Users rest work on this table while pressing it against a sander's upright disc. It must offer at least 250 × 125 mm and carry 50 N anywhere. Its inner top edge is the tilt axis and our datum, 1.5 mm from the abrasive. The table tilts to 47 degrees down and may never touch the disc.

The disc's guard is 252 mm wide and starts at the abrasive's face. From 39 mm below the axis down, its dust cover stands further out, 12.5 mm outward of the axis, and the tilted table must clear that too. Outside the guard, a trunnion at each end carries the table on a flange 8 mm below the axis. The flanges reach from 126 to 150 mm off the middle, 36 mm toward the motor and 54 mm outward. Their M5 countersunk screws sit 138 mm off the middle, 23.5 mm toward the motor and 36 mm outward.

A mitre gauge slides along on a T-bar: neck 15.6 mm, foot 20 × 2.4 mm, height 5.8 mm. Make 3,000 a year.

I chose 300 × 150 mm, which spans the guard and both trunnions. Die-cast A380 suits 3,000 a year, because the ribs underneath are cored. T-slot and screw holes are then milled in one set-up, and powder coating follows.

The inner edge decides the shape. With a square edge 17 mm deep, tilting by 45 degrees would swing the lower corner 17 × sin 45 = 12 mm toward the disc, across a gap of 1.5 mm. So the underside is bevelled over 43 mm, which at 47 degrees leaves about 0.5 mm to the disc and 2.5 mm to the dust cover's top edge.

Two ears, 8 mm thick, reach back past the guard with 1 mm to spare. The screws' heads lie 0.5 mm deep, so work slides over them.

The skin is 5 mm thick between 3 mm ribs, with eight shallow dust grooves. The T-slot is 16 mm wide, 21 mm below and 6 mm deep.

The model, in CadQuery:

```python
"""Disc table."""

from math import radians, tan
import cadquery as cq

SIDES = (-1, 1)
DRAFT = 1.5
EDGE_R = 1.5
ROOT_R = 1
CLEAR = {4: 4.5, 5: 5.5, 6: 6.6, 8: 9}  # clearance holes, ISO 273
GUARD_HALF = 126
TABLE_T = 17
TABLE_DEPTH = 150
TABLE_SKIN = 5
TABLE_BEVEL = 43
RIB = 3
GROOVE_W, GROOVE_DEPTH, GROOVE_FIRST, GROOVE_PITCH = 7, 1.5, 19, 14.5  # four each side of the mitre slot
GROOVE_MARGINS = (7, 17, 25, 7, 7, 7, 7, 7)  # from the table's ends; two keep clear of its screws
SLOT_AT, SLOT_W, SLOT_T_W, SLOT_DEPTH = 75, 16, 21, 6  # mitre T-slot
TABLE_BANDS = ((4 - TABLE_DEPTH, -SLOT_AT - 13.5, TABLE_SKIN), (-SLOT_AT - 10.5, -SLOT_AT + 10.5, SLOT_DEPTH + 3.5), (-SLOT_AT + 13.5, -6, TABLE_SKIN))
TABLE_BAYS = (4, 3, 4)
DISC_TABLE_W, EAR_L, EAR_T, EAR_END = 300, 36, 8, -54
TABLE_SCREW_X, TABLE_SCREW_Y, TABLE_SINK_D = (23.5, -36), 138, 12.2
EAR_POCKETS = ((-59, -44, 125), (-28, 15, 130))  # from x, to x, from y
TABLE_SCREWS = [(x, s * TABLE_SCREW_Y) for s in SIDES for x in TABLE_SCREW_X]


def window(x0, x1, y0, y1, r=0, z=0):
    """A rectangle between two x and two y, with corners of radius r, at height z."""
    plan = cq.Sketch().rect(abs(x1 - x0), abs(y1 - y0))
    if r:
        plan = plan.vertices().fillet(r)
    return cq.Workplane("XY", origin=((x0 + x1) / 2, (y0 + y1) / 2, z)).placeSketch(plan)


def lean(depth, draft=DRAFT):
    """How far a drafted face leans over this depth."""
    return abs(depth) * tan(radians(draft))


def drafted(plan, depth, angle=DRAFT, r=0):
    """A boss, or the room of a pocket, that narrows from the plan over depth; its far edges are rounded to r."""
    body = plan.extrude(depth, taper=angle)
    if r:
        body = body.faces(">Z" if depth > 0 else "<Z").edges().fillet(r)
    return body


def table_grooves(ends):
    """The eight dust grooves of a table that lies along y; their ends are given from the inner edge outward."""
    places = sorted((-SLOT_AT + s * (GROOVE_FIRST + k * GROOVE_PITCH) for s in SIDES for k in range(4)), reverse=True)
    return [drafted(window(x - GROOVE_W / 2, x + GROOVE_W / 2, *span, 1.5), -GROOVE_DEPTH, 10, 0.6) for x, span in zip(places, ends)]


def table_section():
    """A work table seen from its end: inner edge at the origin, bevelled under it."""
    return cq.Workplane("XZ").polyline([(0, 0), (-TABLE_DEPTH, 0), (lean(TABLE_T) - TABLE_DEPTH, -TABLE_T), (-TABLE_BEVEL, -TABLE_T), (-0.2, -1.5)]).close()


def mitre_slot():
    """The T-slot in a table's section."""
    half = [(SLOT_W / 2, 0), (SLOT_W / 2, -SLOT_DEPTH / 2), (SLOT_T_W / 2, -SLOT_DEPTH / 2), (SLOT_T_W / 2, -SLOT_DEPTH)]
    return cq.Workplane("XZ").polyline([(s * x - SLOT_AT, z) for s in SIDES for x, z in half[::s]]).close()


def table_pockets(start, end, bays=TABLE_BAYS):
    """The rooms under a table that lies along y, so many in each band; their ribs are staggered"""
    rooms, r = [], 3
    for (a, b, skin), count in zip(TABLE_BANDS, bays):
        bay = (end - start + RIB) / count
        for k in range(count):
            y = start + k * bay
            rooms.append(drafted(window(a, b, y, y + bay - RIB, r, -TABLE_T), TABLE_T - skin, 2 * DRAFT, r / 2))
    return rooms


def disc_table_casting():
    half, ear, seat = DISC_TABLE_W / 2, GUARD_HALF + 1, GUARD_HALF - 3
    table = table_section().extrude(half, both=True)
    table = table.intersect(drafted(window(-2 * TABLE_DEPTH, EAR_L, -half, half), -TABLE_T))
    # ears reach past the guard; the trunnions seat under them
    for s in SIDES:
        table = table.union(drafted(window(EAR_END, EAR_L, s * ear, s * half), -EAR_T))
        table = table.cut(drafted(window(EAR_END - 7.5, EAR_L, s * (seat - 0.5), s * DISC_TABLE_W, 3, -TABLE_T), TABLE_T - EAR_T, 3 * DRAFT, EDGE_R))
        for x0, x1, inner in EAR_POCKETS:
            table = table.cut(drafted(window(x0, x1, s * inner, s * (half - RIB), 2, -EAR_T), EAR_T / 2, 3 * DRAFT, ROOT_R))
    end_pockets = [room for ends in ((4 - half, 1 - seat), (seat - 1, half - 4)) for room in table_pockets(*ends, (1, 1))]
    grooves = table_grooves([(margin - half, half - margin) for margin in GROOVE_MARGINS])
    for room in [*grooves, *table_pockets(4 - seat, seat - 4), *end_pockets]:
        table = table.cut(room)
    return table


result = (
    disc_table_casting()
    .cut(mitre_slot().extrude(DISC_TABLE_W, both=True))
    .copyWorkplane(cq.Workplane("XY"))
    .pushPoints(TABLE_SCREWS)
    .cskHole(CLEAR[5], TABLE_SINK_D, 90)
)
```
